A quadcopter's nose camera tilts through 120 degrees about a cross axis. You have the front half of its housing. Origin: on that axis, in the middle; x to the left, forward is the way the camera looks; mm.

The rear half meets yours on the upright plane through the axis, with 1.4 screws from behind at x 4, 5.9 above and below. The housing turns on two fixed trunnions, 7.9 thick at their tips and 7.95 in your end walls, that reach inward to x ±9.2. Thrust faces beside them stand at x ±12.3. A gear motor, 6 thick, lies on the axis from x -3 to 16.4.

The camera module is 8.5 square and 3.2 deep, with a lens 8 across that stands 2.2 proud; its middle is at x -5.4. A cover pane, 20.8 x 11.2 x 1.2, with an 8.1 hole for the lens, is glued on in front. Whatever swings must stay within 13.7 of the axis. 60,000 a year, dry weather.

Splitting on the axis lets the two halves close round the trunnions, so each half gets half of an 8.1 bore in both end walls. That leaves 0.15 on the diameter. The housing is 24.4 wide, which leaves 0.1 to each thrust face.

The shape is half a barrel, 18.6 across, with a flat-faced snout. The face is 9.8 ahead of the axis and 13.4 high, so its corners swing at about 11.9 and stay inside the 13.7. The pane sits in a recess 1.2 deep and ends flush. Behind it a wall of 1.1 has an 8.1 hole that centres the lens, and the module's shoulder rests on the back of that wall, clear of the gear motor.

Loads are small, so it is ABS with walls of 1.1, up to 1.7 in the snout's top and bottom, injection moulded. Everything draws along the line of sight, and no slide is needed. Two bosses, 3.0 across at the joint, take the screws.

CAD program (build123d, mm):

```python
"""Camera front."""

import math
from functools import cache
from build123d import *

WALL = 1.1
DRAFT = 1.0
BOSS_D, BOSS_DRAFT = 3.6, 0.6
SCREW = 1.7
SMALL_SCREW = 1.4
HINGE_SCREW = 2.2
PILOT = {SMALL_SCREW: 1.1, SCREW: 1.35, HINGE_SCREW: 1.75}  # cored for thread-forming screws
BARREL_D, BARREL_L, FACE_Y, FACE, PANE, LENS_X = 18.6, 24.4, -9.8, (23.4, 13.4), (20.8, 11.2), -5.4
TRUNNION_D = 8
CAMERA_SCREW_AT = (4, 2, 5.9)
BEZEL_T = 1.2
LENS_D = 8


def tan(degrees):
    return math.tan(math.radians(degrees))


def oblong(w, l, x=0, y=0):
    return [(x - w / 2, y - l / 2), (x + w / 2, y - l / 2), (x + w / 2, y + l / 2), (x - w / 2, y + l / 2)]


def moved_in(plan, by):
    """An anticlockwise plan with each edge moved inward by its own amount."""
    edges = []
    for a, b, shift in zip(plan, [*plan[1:], plan[0]], by):
        n = Vector(a[1] - b[1], b[0] - a[0]).normalized()
        edges.append((n.X, n.Y, n.X * a[0] + n.Y * a[1] + shift))
    return [((c * e - b * f) / (a * e - b * d), (a * f - c * d) / (a * e - b * d)) for (a, b, c), (d, e, f) in zip([edges[-1], *edges], edges)]


def outline(plan, z, r=0):
    wire = Wire.make_polygon([(x, y, z) for x, y in plan])
    return Face(wire).fillet_2d(r, wire.vertices()).outer_wire() if r else wire


def drafted(plan, z0, z1, lean=DRAFT, r=0, inset=0, past=0):
    """A block on a plan at z0 that narrows toward z1; lean is one angle, or one for each edge. It starts past z0 by past."""
    leans = lean if isinstance(lean, list) else [lean] * len(plan)
    way, wires = math.copysign(1, z1 - z0), []
    for rise in (-past, abs(z1 - z0)):
        by = [inset * math.hypot(1, tan(a)) + rise * tan(a) for a in leans]
        wires.append(outline(moved_in(plan, by), z0 + way * rise, r and max(r - min(by), 0.3)))
    return Solid.make_loft(wires, ruled=True)


def peg(d, z0, z1, x=0, y=0, lean=BOSS_DRAFT):
    """A round boss or core of diameter d at z1 that widens toward z0."""
    base, h = Plane((x, y, z0), z_dir=(0, 0, z1 - z0)), abs(z1 - z0)
    return Solid.make_cone(d / 2 + h * tan(lean), d / 2, h, base) if lean else Solid.make_cylinder(d / 2, h, base)


def pilot(screw, z0, z1, x=0, y=0):
    """A screw's cored hole from z0 to z1, with a lead-in."""
    r, way, taper = PILOT[screw] / 2, math.copysign(1, z1 - z0), abs(z1 - z0) * tan(BOSS_DRAFT)
    section = [(0, z0), (r + 0.2, z0), (r + taper / 3, z0 + way * 0.3), (r - taper * 2 / 3, z1), (0, z1)]
    return Pos(x, y) * Solid.revolve(Face(Wire.make_polygon([(out, 0, z) for out, z in section])), 360, Axis.Z)


FORWARD = Plane.XZ  # for what is drawn toward the nose: plans are (x, z) and heights run along -y
SIDEWAYS = Plane.YZ  # plans are (y, z) and heights run along x


@cache
def camera_body(way, inset=0):
    """The front (way 1) or back (way -1) half of the housing: a barrel, with a snout at the front."""
    past = 1 if inset else 0
    with BuildPart() as body:
        add(SIDEWAYS * peg(BARREL_D - 2 * inset, -BARREL_L, BARREL_L, lean=0))
        add(FORWARD * drafted(oblong(BARREL_L, 30), 0, -FACE_Y - inset - BEZEL_T * past if way > 0 else -12, inset=inset, past=past), mode=Mode.INTERSECT)
        if way > 0:
            snout = FORWARD * drafted(oblong(*FACE), -FACE_Y - inset - BEZEL_T * past, 2.5, [-16, -8, -16, -8], r=3.2, inset=inset)
            add((snout if inset else snout.fillet(0.5, snout.faces().sort_by(Axis.Y)[0].edges())) & FORWARD * drafted(oblong(BARREL_L, 30), 0, 12, inset=inset))
    return body.part


def camera_screws():
    x, _, z = CAMERA_SCREW_AT
    return [(x, z), (x, -z)]


def trunnion_bore():
    return SIDEWAYS * peg(TRUNNION_D + 0.1, -BARREL_L, BARREL_L, lean=0)


with BuildPart() as front:
    add(camera_body(1))
    add([camera_body(1, WALL), trunnion_bore()], mode=Mode.SUBTRACT)
    with BuildSketch(FORWARD.offset(-FACE_Y)):
        RectangleRounded(PANE[0] + 0.2, PANE[1] + 0.2, 2.3)
    extrude(amount=-BEZEL_T, mode=Mode.SUBTRACT)
    add([FORWARD * peg(BOSS_D - 0.6, 10, 0, *p) & camera_body(1, WALL / 2) for p in camera_screws()])
    add([FORWARD * peg(LENS_D + 0.1, 7, 11, LENS_X, 0, 0), *(FORWARD * pilot(SMALL_SCREW, 0, 4, *p) for p in camera_screws())], mode=Mode.SUBTRACT)

result = front.part
```
